Under each corner of an 82 kg bench furnace, a rubber foot 15 mm across is held by an M4 screw that comes up through the thin floor, and this part must anchor the screw and lead the load to the foot from the upright end wall, whose inner face is 8.5 mm from the screw's axis. On an uneven bench two feet may carry everything, about 400 N each. The floor sheet ends 26 mm to one side of the axis, floor and wall are 1.5 mm steel and are coated last, and 240 are needed a year.

The load comes down the wall 8.5 mm away from the foot, so the part works as a short bracket. I cut it from 4.76 mm S235 plate, which welds readily to the floor and the wall.

One straight 48 mm edge lies against the wall and takes the weld. The plate reaches 30 mm inward from there. Its two inner corners are rounded to 5 mm.

At 400 N the bending moment is 400 × 8.5 = 3400 N·mm. Across the screw hole the section is 44 × 4.76² / 6 = 166 mm³, so the stress is about 20 MPa.

The same thickness gives the M4 screw nearly seven threads, so the plate is drilled and tapped and needs no nut. Half the width is 24 mm, which keeps it on the floor sheet.

The part in CadQuery (millimetres):

```python
"""Foot plate. About a foot's screw: it lies on the floor against the base's end, and leads a quarter of the weight from that wall to the foot."""

import cadquery as cq

LENGTH = 940  # of base, shell and guard alike
BASE_T = 1.52  # also the inside radius of its bends
INNER_LENGTH = LENGTH - 2 * BASE_T
FOOT_X = 460
FOOT_PLATE, FOOT_PLATE_T, FOOT_PLATE_R = (30, 48), 4.76, 5
M4 = 4

result = (
    cq.Workplane("XY")
    .center(INNER_LENGTH / 2 - FOOT_X - FOOT_PLATE[0] / 2, 0)
    .rect(*FOOT_PLATE)
    .extrude(FOOT_PLATE_T)
    .edges("|Z and <X")
    .fillet(FOOT_PLATE_R)
    .faces(">Z")
    .workplane(origin=(0, 0, 0))
    .hole(M4)
)
```
